- Four of these hold a 6 mm seal frame above the chamber floor of a benchtop curing unit. The lid closes on a deck that lies on that frame. 160 a year.
- Datum: the pillar's axis at the floor's top face.
- The floor is 10 mm thick; an M4 x 20 countersunk screw comes up through it on the axis.
- The frame's underside lies 30 mm up; an M4 x 16 countersunk screw comes down through it on the axis.
- The pillars stand 368 mm apart from front to rear.
- Load: a 40 N shove on the open lid, 390 mm from its hinge, presses two stop arms up under the frame, 25 mm from the hinge: 40 x 390/25/2 = 312 N each. They press 12 mm behind the rear pillars, which are pulled with 312 x 380/368 = 322 N.
- Room: each stop arm lands on a 3 mm rubber pad glued under the frame. The pad comes to 6 mm behind the rear pillar's axis, the tip of the arm to 7 mm.

A spacer that is also pulled needs a thread at each end. I saw it from 10 mm square 6061-T6 bar, face both ends to 30 mm, tap them M4 and anodise it. The faced ends set the height of the seal frame, so all four must be equally long.

Each screw enters 10 mm: 20 less the 10 mm floor below, 16 less the 6 mm frame above. The two tapped holes, with their core holes, are about 12 mm deep each and leave almost 6 mm solid between them.

The pull is small for this section. Beside the thread there remain 100 - 12.6 = 87 mm², so 322 N gives 3.7 MPa. The width is limited by the stop arm's pad instead: half of 10 mm leaves 1 mm to the pad and 2 mm to the arm's tip, while the M4 thread still has 3 mm of metal round it.

The model, in build123d:

```python
"""Pillar."""

from build123d import *

TOP = 254
RAIL = 39
RAIL_Z = TOP - RAIL
FLOOR_T = 10
PILLAR, PILLAR_X, PILLAR_Y = 10, (-80, 288), 220
DECK_T = 3
SEAL_FRAME_T = 6
LEDGE_Z = TOP - DECK_T
SEAL_FRAME_Z = LEDGE_Z - SEAL_FRAME_T
PITCH = {2: 0.4, 3: 0.5, 4: 0.7, 5: 0.8, 8: 1.25}
UP, DOWN = (Align.CENTER, Align.CENTER, Align.MIN), (Align.CENTER, Align.CENTER, Align.MAX)
PX = (1, 0, 0)
PY = (0, 1, 0)
PZ = (0, 0, 1)
NZ = (0, 0, -1)
SIDES = (1, -1)


def at(x, y, z, way=PZ, across=None):
    """A place whose z axis points along way."""
    return Location(Plane((x, y, z), x_dir=across or (PY if way[0] else PX), z_dir=way))


def each(places, spots):
    """The spots of one piece, on all of its copies."""
    return [place * spot for place in places for spot in spots]


def drill(screws, d, depth, frame=Location()):
    """Holes under the screws, to a depth below their heads; frame is where the piece stands."""
    with Locations(*[frame.inverse() * screw for screw in screws]):
        Cylinder(d / 2, depth, align=DOWN, mode=Mode.SUBTRACT)


def tap(screws, m, length, frame=Location()):
    """Blind threads for screws of that length, with the core hole running on."""
    drill(screws, m, length + 1.5 * PITCH[m], frame)
    drill(screws, m - PITCH[m], length + 3 * PITCH[m], frame)


PILLARS = [Pos(x, y * PILLAR_Y, RAIL_Z) for x in PILLAR_X for y in SIDES]
PILLAR_SCREWS = each(PILLARS, [at(0, 0, -FLOOR_T, NZ)])
SEAL_FRAME_SCREWS = each(PILLARS, [Pos(0, 0, LEDGE_Z - RAIL_Z)])

with BuildPart() as pillar:
    Box(PILLAR, PILLAR, SEAL_FRAME_Z - RAIL_Z, align=UP)
    tap(PILLAR_SCREWS[:1], 4, 20, PILLARS[0])
    tap(SEAL_FRAME_SCREWS[:1], 4, 16, PILLARS[0])

result = pillar.part
```
